- One of two hinge pins on which a crawler's digging head tilts, from −5° to 25°.
- Along the pin, from the inner face of the first lug: lug 0 to 8, fixed boss with plain bushes 11.5 to 44.5, second lug 48 to 56. All bores are 25, and the lugs' are reamed in line.
- Load: 9.3 kN across the pin, half the sum of the lifting ram's pull, the tracks' push and the head's weight.
- Lives under gritty, corrosive liquor.
- Has to come out with hand tools when the head is removed.
- Quantity: 60 a year.

The lugs hold the pin at both ends and the boss loads it between them. With the lugs' middles 48 apart and the load spread over 33, the moment is 9300/4 × (48 − 16.5) = 73 N·m. On a diameter of 24.95 that gives 48 MPa, which 316 stainless carries easily. It also won't rust into its bushes.

The diameter leaves 0.05 of play in the 25 bores, so the pin slides in by hand. A head of 33 × 5 stops it at one end. At the other a circlip sits in a groove of 23.9, which starts 0.8 beyond the second lug. The groove lies outside the loaded length, so it doesn't weaken the pin. A chamfer of 1 leads it through the three bores.

Head, shank and groove are turned from bar in one go. The pin is then parted off and its head faced.

The part in FreeCAD (millimetres):

```python
"""Head pin."""

import FreeCAD as App
import Part
from FreeCAD import Vector

LEAD = 1  # lead-in chamfer
PIN_PLAY, END_PLAY = 0.05, 0.8
CIRCLIP = {25: (23.9, 1.2, 1.3), 40: (37.5, 1.75, 1.85), 72: (75, 2.5, 2.65)}  # DIN 471 and 472: groove, ring, slot
PIVOT_D = 25
ARM_T = 8
ARM_Y = 202
HINGE_Y = 154


def turned(*corners):
    """A half section in the XZ plane, from corners (diameter, z) or (diameter, z, chamfer)."""
    points, out = [Vector(c[0] / 2, 0, c[1]) for c in corners], []
    for k, (p, c) in enumerate(zip(points, corners)):
        if len(c) > 2:
            for step in (-1, 1):
                along = points[(k + step) % len(points)] - p
                along.normalize()
                out.append(p + along * c[2])
        else:
            out.append(p)
    return Part.Face(Part.makePolygon(out + [out[0]]))


def headed_pin(size, grip):
    """Head below z = 0, circlip groove just past the grip."""
    groove, _, slot = CIRCLIP[size]
    d, z = size - PIN_PLAY, grip + END_PLAY
    profile = turned(
        (0, -5), (size + 8, -5, LEAD), (size + 8, 0), (d, 0), (d, z), (groove, z),
        (groove, z + slot), (d, z + slot), (d, z + 5, LEAD), (0, z + 5),
    )
    return profile.revolve(Vector(0, 0, 0), Vector(0, 0, 1), 360)


def make_head_pin():
    return headed_pin(PIVOT_D, ARM_Y + ARM_T - HINGE_Y)


result = make_head_pin()
Part.show(result)
```
